- Keeps two swinging legs and a sliding yoke on a toy's gearbox.
- Datum: middle crank axis at x 0, z 0; the plane of the four post ends is depth 0, gearbox in front.
- Posts with pilots for 2.6 mm screws: 6 mm leg pegs at (±23.5, −32), 5.4 mm yoke guides at (0, ±15).
- Down to the knee the legs' rear faces lie 0.3 mm in front of the plane; their thicker shanks, below about z −38, stand 1.1 mm through it. The yoke's rear face lies 7 mm in front.
- The motor housing stands through the plane up to z −29, within x ±11.4.
- A wrenched foot puts 240 N sideways on the middle of one leg peg; the peg cannot take it as a cantilever.
- Pairs of 0.9 mm leads pass behind, at x ±12 and x 0, and must stay clear of moving parts.
- Assemblers must see the middle crank's pin, 3 mm off its axis, after fitting.
- 200,000 a year.

One flat moulding can do all of this. A 2 mm ABS plate rests on the four posts and is screwed to each. That ties the free ends of the leg pegs together, so that each peg becomes a beam held at both ends. The other peg bends as easily as the loaded one, so the plate takes only about a fifth of the 240 N in its own plane; that lowers the stress at the loaded peg's root from about 45 to 27 MPa, and ABS yields at about 40.

Screws alone would not surely do so. A 2.6 mm screw in a 2.9 mm hole lets a peg's end shift 0.15 mm, and 240 N bends the bare peg by only about 0.14 mm; until then nothing but the screw's friction would hold it. So the plate has a tapered seat for each leg peg, 1 mm deep and 30° a side. Its mouth is 5.8 mm wide, as the drafted 6 mm peg is there. The gearbox's designer is asked to give each leg peg a matching end: 0.8 mm longer, tapering from the peg's full width at depth 0, with the pilot starting at the new end. The plate must not be made before the pegs have it, as a straight end would meet only the rim of its seat. The screw draws the peg into its seat without play, and the taper closes 0.2 mm before the end meets the seat's floor. A fifth of the 240 N, 48 N, pushes the plate off the taper with at most 28 N, which the screw holds.

The legs need no more than the flat face, with 0.3 mm of play. The yoke lies 7 mm away, so two sleeves reach forward over its guide posts and stop 0.2 mm short of it.

The lower edge is notched round the motor housing. A 14 × 16 mm slot shows the crank pin for timing, and two side windows leave a strip 4.5 mm high between the pegs, which needs a pull test. Pairs of upright fingers on the back hold the leads, one pair of fingers for each pair of leads. All three gaps are 0.8 mm at the tips and, by the draft, about 0.7 mm at the plate, which squeezes the 0.9 mm leads by 0.1 to 0.2 mm; from a gap of 1 mm they could slip out. Each pair of leads is laid in one behind the other; squeezed side by side, they would slip past each other and lie loose. Sleeves and fingers draft in opposite directions from the plate, so the mould opens straight.

CAD program (CadQuery, mm):

```python
"""Retaining plate. Keeps the legs on their pins and the slider on its guides; its clips hold the leads clear of both.

Drawn in its place in the toy: the middle crank's axis is at x 0, z 106, the guide posts end at y 3.9, the leg pegs are to end 0.8 further, and the gearbox lies toward -y.
"""

import math
import cadquery as cq


def sin(degrees):
    return math.sin(math.radians(degrees))


def cos(degrees):
    return math.cos(math.radians(degrees))


RIB = 1.2
PIN_DRAFT = 0.6  # ribs, bosses and bores
LEFT, RIGHT = 1, -1
SIDES = (LEFT, RIGHT)
BIG_HOLE = 2.9
CLIP_GAP = 0.8  # at the fingers' tips; squeezes 0.9 mm leads
CLIP_L = 3
HAND_CLIP = (12, 112)
MOTOR_CLIP = (0, 96)
MODULE = 0.5
PINION_TEETH, SMALL_TEETH, WHEEL_TEETH, CRANK_TEETH = 9, 12, 36, 32
CRANK_Z, ZIGZAG = 106, 52
FIRST_PITCH, STAGE_PITCH, CRANK_X = MODULE * (PINION_TEETH + WHEEL_TEETH) / 2 + 0.05, MODULE * (SMALL_TEETH + WHEEL_TEETH) / 2, MODULE * CRANK_TEETH
GEAR_AT = [(0, CRANK_Z - STAGE_PITCH * (1 + 2 * cos(ZIGZAG))), (STAGE_PITCH * sin(ZIGZAG), CRANK_Z - STAGE_PITCH * (1 + cos(ZIGZAG))), (0, CRANK_Z - STAGE_PITCH)]
MOTOR_Z = GEAR_AT[0][1] - FIRST_PITCH
MOTOR_FLATS = 15.1
PEG_X = 23.5
PEG_Z = 74
SEAT_D, SEAT_DEPTH, SEAT_TAPER = 5.8, 1, 30  # for a leg peg's tapered end, which is 0.8 long
GUIDE_Z, GUIDE_D = (91, 121), 5.4
SLIDER_TO = -3.1
LEG_HALF = 3.6
PLATE_Y, PLATE_T = LEG_HALF + 0.3, 2
PLATE_WINDOW = [(6.5, 82.5, 2), (22, 82.5, 2), (19, 97, 2), (6.5, 97, 2)]


def both(corners):
    """A whole outline from its half at +x."""
    return [*corners, *((-c[0], *c[1:]) for c in reversed(corners) if c[0])]


def slab(corners):
    """An outline through corners (x, z, radius), as thick as the plate."""
    body = cq.Workplane("XZ", origin=(0, PLATE_Y, 0)).polyline([c[:2] for c in corners]).close().extrude(-PLATE_T)
    for x, z, r in corners:
        body = body.edges(cq.selectors.NearestToPointSelector((x, PLATE_Y + PLATE_T / 2, z))).fillet(r)
    return body


def lead_clip(x, z, a, b):
    """Two fingers that stand from a to b and grip a pair of leads, one behind the other."""
    off = (CLIP_GAP + RIB) / 2
    return (
        cq.Workplane("XZ", origin=(0, b, 0))
        .pushPoints([(x + side * off, z) for side in SIDES])
        .slot2D(CLIP_L, RIB, 90)
        .extrude(b - a, taper=-PIN_DRAFT)
    )


PLATE_SCREWS = [(side * PEG_X, PEG_Z) for side in SIDES] + [(0, z) for z in GUIDE_Z]

notch = MOTOR_Z + MOTOR_FLATS / 2 + 2.5
plate_face = cq.Workplane("XZ", origin=(0, PLATE_Y, 0))  # looks toward the gearbox

plate = slab(both([(13, notch, 3), (13, PEG_Z - 5.5, 2), (PEG_X + 5.5, PEG_Z - 5.5, 4), (PEG_X + 5.5, PEG_Z + 8, 6), (CRANK_X + 7, CRANK_Z + 6, 6), (5, GUIDE_Z[1] + 5.5, 5)]))

# guide bosses and their bores; the ZX plane's coordinates are (z, x)
bosses = (
    cq.Workplane("ZX", origin=(0, SLIDER_TO + 0.2, 0))
    .pushPoints([(z, 0) for z in GUIDE_Z])
    .circle((GUIDE_D + 2.8) / 2)
    .extrude(PLATE_Y + 0.5 - (SLIDER_TO + 0.2), taper=-PIN_DRAFT)
)
plate = (
    plate.union(bosses)
    .copyWorkplane(plate_face)
    .pushPoints([(0, z) for z in GUIDE_Z])
    .circle((GUIDE_D + 0.15) / 2)
    .cutBlind(PLATE_Y - SLIDER_TO, taper=-PIN_DRAFT)
)

# shows the timing of the middle crank
plate = plate.copyWorkplane(plate_face).center(0, CRANK_Z).slot2D(16, 14, 90).cutBlind(-PLATE_T)

window = slab(PLATE_WINDOW)
plate = plate.cut(window).cut(window.mirror("YZ"))

for x, z in both([HAND_CLIP]):
    plate = plate.union(lead_clip(x, z, PLATE_Y + 1, PLATE_Y + PLATE_T + 3.4))
plate = plate.union(lead_clip(*MOTOR_CLIP, PLATE_Y + 1, PLATE_Y + PLATE_T + 4.6))

plate = plate.copyWorkplane(plate_face).pushPoints(PLATE_SCREWS).circle(BIG_HOLE / 2).cutBlind(-PLATE_T)

# hold the leg pegs' ends without play
plate = (
    plate.copyWorkplane(cq.Workplane("ZX", origin=(0, PLATE_Y, 0)))
    .pushPoints([(PEG_Z, side * PEG_X) for side in SIDES])
    .circle(SEAT_D / 2)
    .cutBlind(SEAT_DEPTH, taper=SEAT_TAPER)
)

result = plate
```
